- Joins a ring that lifts three wafer arms to the arm of a vertical lift behind it.
- Datum: the turret's axis in the ring housing's seating plane; y to the rear, z up, angles from x.
- Ring housing above: 138 across, spigot 121.96 across and 1.2 long, four M3 threads on radius 64 at 45° and every 90°.
- Lift arm: 11 mm thick, from x −42 to −31. Its nose starts at y 66, with its underside at z −1.5; M5 screws from below at x −36.5, y 74.5 and 85.5.
- Stiffeners below: M3 threads at x ±65, y −40 and 63.5, and at x ±61, y 73 and 87.
- Two 10 mm posts above, on radius 79 at 235° and 308°, each with an M4 screw from below.
- Turret parts of radius 52.3 pass through the middle.
- Neighbours stand at x −77, y −76 and y 96.
- Load: about 35 N on the ring. 60 a year.

The plate must centre the ring on the turret while hanging from one edge. Stiffeners below take the bending, so 5 mm of 6061 is enough. It is milled flat, taped down, so no clamp gets in the cutter's way.

A 122 mm recess, 1.5 deep, takes the housing's spigot. A groove of the same depth takes the lift arm's nose. It is 11.02 mm wide, which places the plate sideways within 0.02 mm, and its end at y 66 places it lengthwise. Small 4 mm reliefs clear the nose's square corners.

The 110 mm bore leaves 2.7 mm round the turret's parts. The sides are at x ±69, flush with the housing, which leaves 14 mm beside the bore. The front edge is at y −70, with slanted corners, and still carries both posts. Their screws are countersunk from below.

The part in build123d (millimetres):

```python
"""Ring plate. Here z counts from 100 mm below the ring housing's seating plane, which is the plate's top at z = 100."""

from collections import namedtuple
from math import cos, radians, sin
from build123d import *

UP = (0, 0, 1)
DOWN = (0, 0, -1)
RIGHT = (1, 0, 0)
BACK = (0, 1, 0)
CUT = Mode.SUBTRACT


def polar(radius, angle, *height):
    return (radius * cos(radians(angle)), radius * sin(radians(angle)), *height)


def circle_of(count, radius, first, height):
    return [polar(radius, first + 360 * k / count, height) for k in range(count)]


Screws = namedtuple("Screws", "standard d length way seats sunk washer split", defaults=[0, False, 0])
CAP = "ISO4762"
FLAT = "ISO10642"
CLEARANCE = {2: 2.4, 2.5: 2.9, 3: 3.4, 4: 4.5, 5: 5.5, 6: 6.6}
COUNTERBORE = {2.5: 5, 3: 6.5, 4: 8, 5: 9.5, 6: 11}
LOCATE = 0.01
LIFT_ARM_X = (-42, -31)
RING_PLATE_Z, RING_PLATE_BORE = (95, 100), 110
RING_PLATE = [(-69, -49), (-48, -70), (53, -70), (69, -49), (69, 92), (-69, 92)]
NOSE_Y, NOSE_Z, NOSE_RELIEF = 66, RING_PLATE_Z[1] - 1.5, 4  # the lift arm's nose lies in a groove of the plate, which centres the ring on the turret
RIB_X = (-65, 65)
RIB_Z = (82, RING_PLATE_Z[0])
RIB_SCREWS = Screws(CAP, 3, 12, DOWN, [(0, y, RING_PLATE_Z[1]) for y in (-40, 63.5)])
BEAM_SCREWS = Screws(CAP, 3, 12, DOWN, [(x, y, RING_PLATE_Z[1]) for x in (-61, 61) for y in (73, 87)])
RING_PLATE_SCREWS = Screws(CAP, 5, 20, UP, [(-36.5, y, RIB_Z[0] + 6) for y in (74.5, 85.5)], 6)
HOUSING_SPIGOT = 122
HOUSING_SCREWS = Screws(CAP, 3, 10, UP, circle_of(4, 64, 45, RING_PLATE_Z[0]))
POST_RADIUS = 79
BUFFER_ANGLE = 235
ANCHOR_ANGLE = 308
POST_SEATS = [polar(POST_RADIUS, a, RING_PLATE_Z[1]) for a in (BUFFER_ANGLE, ANCHOR_ANGLE)]
POST_SCREW = Screws(FLAT, 4, 10, UP, [(0, 0, RING_PLATE_Z[0] - RING_PLATE_Z[1])])


def block(xs, ys, zs, mode=Mode.ADD):
    with Locations((min(xs), min(ys), min(zs))):
        Box(abs(xs[1] - xs[0]), abs(ys[1] - ys[0]), abs(zs[1] - zs[0]), align=Align.MIN, mode=mode)


def outline(corners):
    """A polygon; a third number rounds that corner."""
    with BuildSketch() as sketch:
        with BuildLine():
            Polyline([c[:2] for c in corners], close=True)
        make_face()
        for x, y, radius in (c for c in corners if len(c) == 3):
            fillet(sketch.vertices().sort_by_distance((x, y, 0))[0], radius)
    return sketch.sketch


def prism(shape, span, axis="z", mode=Mode.ADD):
    """Extrudes corners or a sketch, drawn in (x, y), (x, z) or (y, z), over a span of the third axis."""
    plane, way = {"z": (Plane.XY, UP), "y": (Plane.XZ, BACK), "x": (Plane.YZ, RIGHT)}[axis]
    sketch = outline(shape) if isinstance(shape, list) else shape
    extrude(Pos(Vector(way) * span[0]) * (plane * sketch), span[1] - span[0], dir=way, mode=mode)


def rounds(starts, way, d, length, mode=Mode.ADD):
    with Locations(*[Plane(start, z_dir=way) for start in starts]):
        Cylinder(d / 2, length, align=(Align.CENTER, Align.CENTER, Align.MIN), mode=mode)


def drill(starts, way, d, depth):
    rounds(starts, way, d, depth, CUT)


def disc(d, zs, at=(0, 0), mode=Mode.ADD):
    rounds([(*at, zs[0])], UP, d, zs[1] - zs[0], mode)


def bore(d, zs, at=(0, 0)):
    disc(d, zs, at, CUT)


def moved(screws, place):
    return screws._replace(way=tuple(direction(place, screws.way)), seats=[tuple((place * Pos(s)).position) for s in screws.seats])


def direction(place, way):
    return (place * Pos(way)).position - place.position


def clear(*sets):
    """Clearance holes, with their counterbores or countersinks."""
    for s in sets:
        drill(s.seats, s.way, CLEARANCE[s.d], s.length)
        if s.sunk:
            drill(s.seats, -Vector(s.way), COUNTERBORE[s.d], s.sunk)
        if s.standard == FLAT:
            with Locations(*[Plane(seat, z_dir=s.way) for seat in s.seats]):
                Cone(1.12 * s.d, s.d / 2, 0.62 * s.d, align=(Align.CENTER, Align.CENTER, Align.MIN), mode=CUT)


left, right, zs = LIFT_ARM_X[0] - LOCATE, LIFT_ARM_X[1] + LOCATE, (NOSE_Z, RING_PLATE_Z[1])
with BuildPart() as p:
    prism(RING_PLATE, RING_PLATE_Z)
    bore(RING_PLATE_BORE, RING_PLATE_Z)
    bore(HOUSING_SPIGOT, zs)
    block((left, right), (NOSE_Y, RING_PLATE[-1][1]), zs, CUT)
    for x in (left + NOSE_RELIEF / 2, right - NOSE_RELIEF / 2):  # these clear the nose's corners
        bore(NOSE_RELIEF, zs, (x, NOSE_Y))
    clear(RING_PLATE_SCREWS, BEAM_SCREWS, HOUSING_SCREWS, *[moved(RIB_SCREWS, Pos(x, 0)) for x in RIB_X], *[moved(POST_SCREW, Pos(seat)) for seat in POST_SEATS])

result = p.part
```
